We need a part that ties the rear of a plastic cabinet to a steel chassis: two per instrument, 3,000 a year.

Datum is the line where the inner face of the cabinet's side wall meets the front face of the chassis panel, a 2 mm sheet. It leans inboard by 1° going up, and the part leans with it. Going forward from that line, the wall closes in by 0.7°. The panel has two 3.8 mm holes for M3 screws, 10.2 mm inboard of the line and 50 mm above and below the part's mid-height, measured square to the line and along it. The screws go in from behind, and by then nobody can reach the front of the panel.

Nothing may show on the outside of the cabinet. A steel box stands 16 mm inboard of the wall. Plugging in or pulling out a USB stick loads the wall with up to 35 N, square to it; let one part take it all.

An angle does this with one bend: 2 mm DC01, laser-cut, folded and powder-coated.

The short leg is 15 mm wide, inside the 16 mm allowed, and lies against the panel. It has two 4.2 mm holes for M3 clinch nuts, since a loose nut couldn't be held there.

The long leg runs 40 mm forward and is 140 mm high. It is bonded to the wall with tape, so the outside stays clean. Its flat is about 36 x 140 = 5,000 mm², and 35 N on that is only 0.007 MPa, which is why the leg is so much larger than the screws need. The two legs stand at 89.3°, so the long one lies flat on the wall and the tape isn't peeled at one edge.

The tape is 0.5 mm thick and holds the whole part that far off the wall. With holes 10.2 mm from the corner, like the panel's from the wall, the nuts would sit 0.5 mm too far inboard, and an M3 screw has only 0.4 mm of play each way in a 3.8 mm hole. So the part's two holes are 10.2 - 0.5 = 9.7 mm from the corner. The short leg reaches 15.5 mm from the wall, still inside the 16 mm.

Stress at the bend, with the load at mid-leg: 35 x 20 / (140 x 2²/6) = 7.5 MPa, far below yield.

The model, in build123d:

```python
"""Shell bracket."""

from functools import cache
from math import radians, sin
from build123d import *

SIDE_FACET = ((180, 330, 25), (1, -0.012, 0.018))  # a point on it and its outward normal
SHELL_BRACKET = (15, 40, 140)
SHELL_BRACKET_HOLES = ((-10.2, -50), (-10.2, 50))  # the panel's, from the wall
TAPE = 0.5  # between the wall and the long leg; the part's own holes are that much nearer its corner
SHEET = 2
BEND = 2


def level(z, x=0, y=0):
    return Plane((x, y, z))


def places(plane, points, lift=0, flip=False):
    """Places on a plane, lifted along its normal, and turned over if flip."""
    return [plane.location * Pos(u, v, lift) * Rot(X=180 * flip) for u, v in points]


CLINCH = {3: (4.2, 6.3, 1.5), 4: (5.4, 7.9, 2)}


def pins(spots, d, start, end, draft=0):
    """Cylinders or drafted cones along the axes of places, d across at start."""
    low = d - 2 * abs(end - start) * sin(radians(draft))
    axis = Plane((0, 0, start), z_dir=(0, 0, end - start))
    pin = Solid.make_cone(d / 2, low / 2, abs(end - start), axis) if draft else Solid.make_cylinder(d / 2, abs(end - start), axis)
    return [spot * pin for spot in spots]


def holes(spots, d, depth=8):
    return pins(spots, d, 1, -depth)


def strip(plane, points, width):
    """Sheet bent along the middle line through points, reaching width along the plane's normal."""
    with BuildPart() as sheet:
        with BuildSketch(plane):
            with BuildLine():
                FilletPolyline(*points, radius=BEND + SHEET / 2)
            trace(line_width=SHEET)
        extrude(amount=width, dir=plane.z_dir)
    return sheet.part


@cache
def make_shell_bracket():
    """An angle whose long leg follows the shell's side wall; x is outward from its corner."""
    (wide, deep, high), mid = SHELL_BRACKET, SHEET / 2
    with BuildPart() as bracket:
        add(strip(level(-high / 2), [(-wide, -mid), (-mid, -mid), (deep * SIDE_FACET[1][1] - mid, -deep)], high))
        add(holes(places(Plane.XZ, [(u + TAPE, v) for u, v in SHELL_BRACKET_HOLES], SHEET), CLINCH[3][0]), mode=Mode.SUBTRACT)
    return bracket.part


result = make_shell_bracket()
```
